A stop gate rises just beyond a conveyor's drive roller. Its crossbar would close a gap against the turning belt, and a finger could be caught there. I need a fixed guard between the two.

From the roller's axis, x outward, z up: the belt's outer face has a radius of 48 mm. The crossbar's inner face is at x = 52; its top moves from z = -80 to 0. Bar and gate are 710 mm wide. A hexagon rod, 19 mm across flats and centred on x = 61, pushes the bar up in its middle.

The gate's plate stands on the bar, from x = 70 outward. From z = 25 to 45 a fixed nose bar fills the room between belt and plate to 4 mm on each side. The chain guard's back stands 68 mm beyond the near end of the bar's way, and reaches outward only to x = 54. A 3 mm cover, under the same screws as the new guard, shuts the far end.

The guard is carried by a plate, also 710 mm wide, between x = -7.5 and 4.5, with its top at z = -66. Each end of it has M5 threads at x = -1.5, z = -76 and -100. The roller's bearing blocks, of 43 mm radius round the axis, begin 350 mm either side of the middle.

Gaps to belt and bar: 4 mm. It carries nothing. Chips and dust. 40 a year.

The guard must give the rising bar a flat face to pass at a constant distance, so that no gap closes below the guard's top edge. One sheet of 3 mm S235 gives this face, cut by laser and folded into a U that embraces the carrier plate's ends.

The front stands at x = 48, 4 mm from the bar and 2 mm from the corners of its push rod. Its top edge is at z = -26, where its inner corner is 4 mm from the belt. Its lower edge is at z = -76, 4 mm above the lowered bar.

Over its last 26 mm the bar rises past the top edge, and its gap to the belt closes from 10 to 4 mm. No sheet fits between them there. The nose bar, the gate's plate and the far cover must keep fingers out of that space. Its near end is still open: a hand can reach in past the edge of the chain guard. Before the machine runs, a second cover like the far one, turned over, must go there under this guard's near screws.

The sides lie 355 mm from the middle, and so run below the bearing blocks. Their upper edge is cut off at 45 degrees and clears the blocks by more than 3 mm. Behind the front they narrow to ears 12 mm wide, which reach down to both M5 screws. The holes are 6 mm, for setting.

The front is held only at its ends, and the plain sheet would bend easily if pushed in the middle: even with rigid ends, 50 N would bend it by 4 mm, as far as the belt. So a 15 x 3 mm flat is stitch-welded on edge along the inside of the front. That leaves about 1 mm. The flat lies 6 mm above the lower edge, so that the screws and washers that fix the carrier plate still go in below it. Chips fall through the 25 mm between flat and carrier plate. The second cover is still lacking. The gaps still need a probe test, also above the guard, from both ends of the bar's way.

CAD program (OpenSCAD, mm):

```openscad
// Gate apron. x = 0 is the carrier plate's face towards the conveyor, z = 0 the ears' lower end:
// 7.5 inward of the roller's axis and 108 below it.
// The constants count from the machine's own zero, where that axis lies at x = 1310, z = 778.

$fn = 96;
eps = 0.01;

WIDE = 6;  // M5 clearance holes between weldments
TUBE = 75;
LEG_PITCH = 1250;
BASE_END = LEG_PITCH + TUBE / 2;
NIP_GAP = 4;
GATE_W = 710;
GATE_T = 12;
GATE_X = 1380;
GATE_Z = 663;
GATE_BAR_W = 30;
GATE_BAR_H = 35;
GATE_BAR_X = GATE_X + GATE_T - GATE_BAR_W;  // it passes the belt at 4
GATE_PAD = [15, 40, 80];
GATE_BACK_X = BASE_END + GATE_PAD[0];
GATE_BACK_T = 12;
SHELF_X = GATE_BACK_X + GATE_BACK_T;
APRON_T = 3;
APRON_BEND = 3;
APRON_X = GATE_BAR_X - NIP_GAP;
APRON_Z = GATE_Z + GATE_BAR_H + NIP_GAP;
APRON_TOP = 752;  // its top edge is 4 from the belt
APRON_LAND = 8;
APRON_BEVEL = 22;
APRON_FOOT = 670;
APRON_SCREW_ZS = [678, 702];
FLAT_W = 15;  // stiffens the front, which 50 N would otherwise bend as far as the belt
FLAT_T = 3;
FLAT_UP = 6;  // above the front's lower edge; the carrier plate's fixing screws go in below it
APRON_KNEE = [APRON_X - APRON_LAND - APRON_BEVEL, APRON_TOP - APRON_BEVEL];
APRON_SIDE = [
    [APRON_X, APRON_TOP],
    [APRON_X - APRON_LAND, APRON_TOP],
    APRON_KNEE,
    [GATE_BACK_X, APRON_KNEE[1]],
    [GATE_BACK_X, APRON_FOOT],
    [SHELF_X, APRON_FOOT],
    [SHELF_X, APRON_Z],
    [APRON_X, APRON_Z]
];
APRON_SCREWS = [for (z = APRON_SCREW_ZS) [GATE_BACK_X + GATE_BACK_T / 2, z]];

depth = APRON_X - GATE_BACK_X;
half = GATE_W / 2 + APRON_T;

// Rectangle from x0 to x1, centred on y, with its two corners at x1 rounded
module round_front(x0, x1, width, r) {
    hull() {
        translate([x0, -width / 2])
            square([x1 - r - x0, width]);
        for (side = [-1, 1])
            translate([x1 - r, side * (width / 2 - r)])
                circle(r);
    }
}

module plan() {
    difference() {
        round_front(0, depth, 2 * half, APRON_BEND + APRON_T);
        round_front(-eps, depth - APRON_T, GATE_W, APRON_BEND);
    }
}

module side() {
    translate([-GATE_BACK_X, -APRON_FOOT])
        difference() {
            polygon(APRON_SIDE);
            for (p = APRON_SCREWS)
                translate(p)
                    circle(d = WIDE);
        }
}

// Flat, stitch-welded on edge to the inside of the front; it ends short of the bends
module stiffener() {
    translate([depth - APRON_T - FLAT_W, APRON_BEND - GATE_W / 2, APRON_Z + FLAT_UP - APRON_FOOT])
        cube([FLAT_W + eps, GATE_W - 2 * APRON_BEND, FLAT_T]);
}

module apron() {
    intersection() {
        translate([0, 0, -eps])
            linear_extrude(APRON_TOP - APRON_FOOT + 2 * eps)
                plan();
        rotate([90, 0, 0])
            linear_extrude(2 * (half + eps), center = true)
                side();
    }
    stiffener();
}

apron();
```
